- One of four legs that carry a coil head above the floor of its box and locate it sideways.
- Datum: the floor's top face, on the leg's axis. The head's underside is 60 mm above.
- Floor and head each have a 16 mm round seat, 2.5 mm deep, on this axis.
- An M6 tie rod runs through the middle and squeezes the leg with 3.3 kN.
- Room: 13 mm round the axis, to a splash wall that passes one of the legs; the head's nearest edge is at 15 mm.
- Bars at 1,000 V run through the same space; the leg must not bring earthed metal nearer to them.
- Water may drip on it.
- Needed: 160 a year.

Squeezed lengthwise, close to live bars and sometimes wet: that suits pultruded glass-fibre tube, whose fibres run along the load and which insulates. A stock size of 20 mm outside and 7 mm bore passes the M6 rod with 0.5 mm all round.

The tube is sawn, then each end is turned to a 15.9 mm spigot, 2 mm long. The spigot fits its 16 mm seat with 0.05 mm of play a side and stops 0.5 mm short of the bottom, so the shoulders, exactly 60 mm apart, carry the load. Their ring from 16 to 20 mm has 113 mm², so the pressure is 3,300 / 113 = 29 MPa, low for this material along its fibres. Both ends are the same, so the leg cannot be fitted upside down.

The part in FreeCAD (millimetres):

```python
"""Leg."""

import FreeCAD as App
import Part
from FreeCAD import Vector

PLAY = 0.1  # in close seats
SEAT = 2  # length of each spigot; its seat is 0.5 deeper
LEG_D = 20
LEG_BORE = 7
LEG_H = 60
LEG_SEAT = 16


def boss(d, low, high):
    return Part.makeCylinder(d / 2, high - low, Vector(0, 0, low))


leg = boss(LEG_D, 0, LEG_H)
leg = leg.fuse(boss(LEG_SEAT - PLAY, -SEAT, LEG_H + SEAT))
leg = leg.cut(boss(LEG_BORE, -SEAT - 1, LEG_H + SEAT + 1))

result = leg.removeSplitter()
Part.show(result)
```
